- A push on this part trips a circuit breaker by hand, to test its mechanism.
- Datum: z from the part's foot at rest, x and y from its middle.
- It moves in a guide 6.9 mm (x) by 7.9 mm (y) in the breaker's face, and should be flush with that face at z 6.2. On both x sides the guide ends below at z 1.2. It must not fall out.
- A fixed floor at z -3.5 ends the stroke.
- A slide at +y must be driven at least 1.8 mm toward +y. At rest its slope reaches under the button, from y 0.6 at z -1.5 to y 2.1 at z 1.0.
- A return spring, 3 mm outside and 11 long when free, stands on the floor; at rest it should be about 8 long.
- Finger force about 15 N, used a few times a year, with grease on the sliding faces.
- Insulating and self-extinguishing. 6,000 a year.

The stroke is 3.5 mm and the slide needs 1.8 sideways, so a ramp has to turn the motion. At 31 degrees from the stroke it gives 3.5 x tan 31 = 2.1 mm, which leaves 0.3 for play and wear. The ramp is cut under the +y side of the head, so the top stays whole.

The body is 6.5 x 7.5 mm, with 0.2 mm of play all round in the guide. Two lips at the foot, 0.8 wide and 1.2 high, catch under the guide and keep the button in.

The spring goes up a 3.3 mm blind hole that leaves a 1.5 mm roof, so it is 8.2 long at rest. The hole sits 1.1 mm off centre, away from the ramp, which leaves nearly 1 mm of wall on both sides.

Flame-retardant glass-filled PBT is injection moulded. The tool parts at the foot and along the ramp, so it needs no slide.

The model, in build123d:

```python
"""Trip button. Its foot lies on z = 0. Two lips keep it under the bezel, and a ramp under its head drives the trip slide"""

import math
from build123d import *

UP = (0, 0, 1)
DOWN = (0, 0, -1)
BASED = (Align.CENTER, Align.CENTER, Align.MIN)
CUT = Mode.SUBTRACT
DRAFT = 0.5
BEZEL_H = 72
SUNK_H = 62.3
BUTTON_W = 6.5
BUTTON_L = 7.5
BUTTON_COIL = (3, 0.3)
BUTTON_TRAVEL = 3.5
BUTTON_RAMP = 31
BUTTON_TOE = 1.5
BUTTON_LIP = (0.8, 1.2)
BUTTON_ROOF = 1.5
BUTTON_SPRING_Y = -1.1


def tan(angle):
    return math.tan(math.radians(angle))


BUTTON_H = SUNK_H + BUTTON_TRAVEL


def facing(origin, way, x_dir=None):
    return Plane(origin=origin, z_dir=way, x_dir=x_dir or ((0, 1, 0) if way[0] else (1, 0, 0)))


def outline(points):
    """A flat face through (x, y) or (x, y, corner radius)."""
    points = [tuple(p) for p in points]
    if sum(a[0] * b[1] - a[1] * b[0] for a, b in zip(points, points[1:] + points[:1])) < 0:
        points.reverse()
    with BuildSketch() as face:
        Polygon(*[p[:2] for p in points], align=None)
        for x, y, radius in (p for p in points if len(p) > 2 and p[2]):
            fillet(face.vertices().sort_by_distance((x, y, 0))[0], radius)
    return face.sketch


def oblong(x0, x1, y0, y1, r=0):
    return outline([(x0, y0, r), (x1, y0, r), (x1, y1, r), (x0, y1, r)])


def along_x(face, x0, x1, mode=Mode.ADD):
    """Extrudes a face drawn in (y, z)."""
    extrude(Plane.YZ.offset(x0) * face, amount=x1 - x0, dir=(1, 0, 0), mode=mode)


def along_z(face, z0, z1, mode=Mode.ADD, draft=0):
    """Extrudes a face drawn in (x, y); with draft it narrows from z0 to z1."""
    face, way = Pos(0, 0, z0) * face.face(), UP if z1 > z0 else DOWN
    prism = extrude(face if face.normal_at().dot(Vector(way)) > 0 else -face, amount=abs(z1 - z0), mode=Mode.PRIVATE).solid()
    if draft:
        prism = prism.draft(prism.faces().sort_by(Axis.Z)[1:-1], facing((0, 0, z0), way), draft)
    add(prism, mode=mode)


def block(x0, x1, y0, y1, z0, z1, mode=Mode.ADD, draft=0, r=0):
    along_z(oblong(x0, x1, y0, y1, r), z0, z1, mode, draft)


def rib(x0, x1, y0, y1, z0, z1, r=0):
    block(x0, x1, y0, y1, z0, z1, Mode.ADD, DRAFT, r)


def rounds(places, way, d, length, mode=Mode.ADD, end_d=None):
    """Cylinders, or cones to end_d, from each place along a way."""
    with Locations(*[facing(p, way).location for p in places]):
        if end_d is None:
            Cylinder(d / 2, length, align=BASED, mode=mode)
        else:
            Cone(d / 2, end_d / 2, length, align=BASED, mode=mode)


def pegs(places, d, z0, z1, mode=Mode.ADD, draft=0):
    end_d = d - 2 * abs(z1 - z0) * tan(draft) if draft else None
    rounds([(x, y, z0) for x, y in places], (0, 0, 1 if z1 > z0 else -1), d, abs(z1 - z0), mode, end_d)


def holes(places, d, z0, z1, draft=0):
    pegs(places, d, z0, z1, CUT, draft)


def button_ramp(h):
    """Where the ramp of the push-to-trip button lies, from the button's middle, at a height above the breaker's back. The foot is at BUTTON_H."""
    return BUTTON_TOE + (h - BUTTON_H) * tan(BUTTON_RAMP)


top, (lip, lip_h) = BEZEL_H - BUTTON_H, BUTTON_LIP
toe, heel = button_ramp(BUTTON_H), button_ramp(BEZEL_H)
with BuildPart() as button:
    block(-BUTTON_W / 2 - lip, BUTTON_W / 2 + lip, -BUTTON_L / 2, BUTTON_L / 2, 0, lip_h)
    rib(-BUTTON_W / 2, BUTTON_W / 2, -BUTTON_L / 2, BUTTON_L / 2, lip_h, top, 0.5)
    along_x(outline([(toe, 0), (heel, 0), (heel, top)]), -BUTTON_W, BUTTON_W, CUT)
    holes([(0, BUTTON_SPRING_Y)], BUTTON_COIL[0] + 0.3, 0, top - BUTTON_ROOF, DRAFT)

result = button.part
```
